Please design the outer limb of a three-phase autotransformer core. It carries the flux of one 86-turn winding at 219 V, 50 Hz, at no more than 1.7 T.

Datum: the limb's centre line at the lower edge of the core window; x points outward, z up.
- The lower yoke is 65 mm high with its top at z = 0. The top yoke is 80 mm high and starts at z = 166. Both are 110 mm deep, in 2 mm packets.
- Their ends run outward at 45° from x = -32.5, at z = 0 and z = 166. In every other packet these joints lie 5 mm further into the limb.
- The coil's former has a bore of 66 x 115 mm. A 1 mm tie plate and a 1.5 mm wedge go in at front and rear.
- An M5 stud in a 7.5 mm insulating tube crosses from front to rear at x = 25, z = -43.

The air is dry and dusty. We need 1,200 a year and have no money for dies.

The flux runs along the limb, so grain-oriented steel suits it, with the grain lengthwise. The 0.35 mm sheets are sheared as straight strips with mitred ends, which needs no die, then stacked in a jig and varnished.

The bore leaves room for a section of 65 x 110 mm. With 96% steel in the stack, the flux density is 219 / (4.44 × 50 × 86 × 0.00715 × 0.96) = 1.67 T.

Both ends are cut at 45° to meet the yokes, so the outer edge is 296 mm long and the inner one 166 mm. In every other 2 mm packet both cuts move in by 5 mm, giving 286 and 156 mm. The joints then overlap, and flux can pass a gap through the neighbouring packet.

The stud hole is 8.5 mm, 0.5 mm clear all round its tube, so slightly uneven sheets still let the tube through. In the shorter packets about 2.5 mm of steel remains between hole and mitre.

The part in CadQuery (millimetres):

```python
"""Limb."""

import cadquery as cq

STACK = 110
LIMB = 65  # width of limbs and lower yoke, for 1.67 T
WINDOW_H = 166
PACKETS = 55
LAP = 5  # all mitres are 45 degrees; those of every other packet are set over by this
LOWER_H = 40
STUD_INSET = 18
STUD_H = LOWER_H - STUD_INSET
YOKE_STUD_OFFSET = 25
YOKE_HOLE = 8.5


def laced(outline, holes):
    """A stack of sheared strips, whose outline depends on how far the packet's mitres are set over."""
    stack = cq.Workplane("XZ")
    for n in range(PACKETS):
        lap = LAP if n % 2 else 0
        stack.add(
            cq.Workplane("XZ")
            .workplane(offset=STACK * (n / PACKETS - 0.5))
            .polyline(outline(lap))
            .close()
            .extrude(STACK / PACKETS)
        )
    drills = cq.Workplane("XZ").pushPoints(holes).circle(YOKE_HOLE / 2).extrude(STACK, both=True)
    return stack.combine().cut(drills)


w, h = LIMB / 2, WINDOW_H

result = laced(
    lambda lap: [(-w, lap), (w, lap - LIMB), (w, h + LIMB - lap), (-w, h - lap)],
    [(YOKE_STUD_OFFSET, STUD_H - LIMB)],
)
```
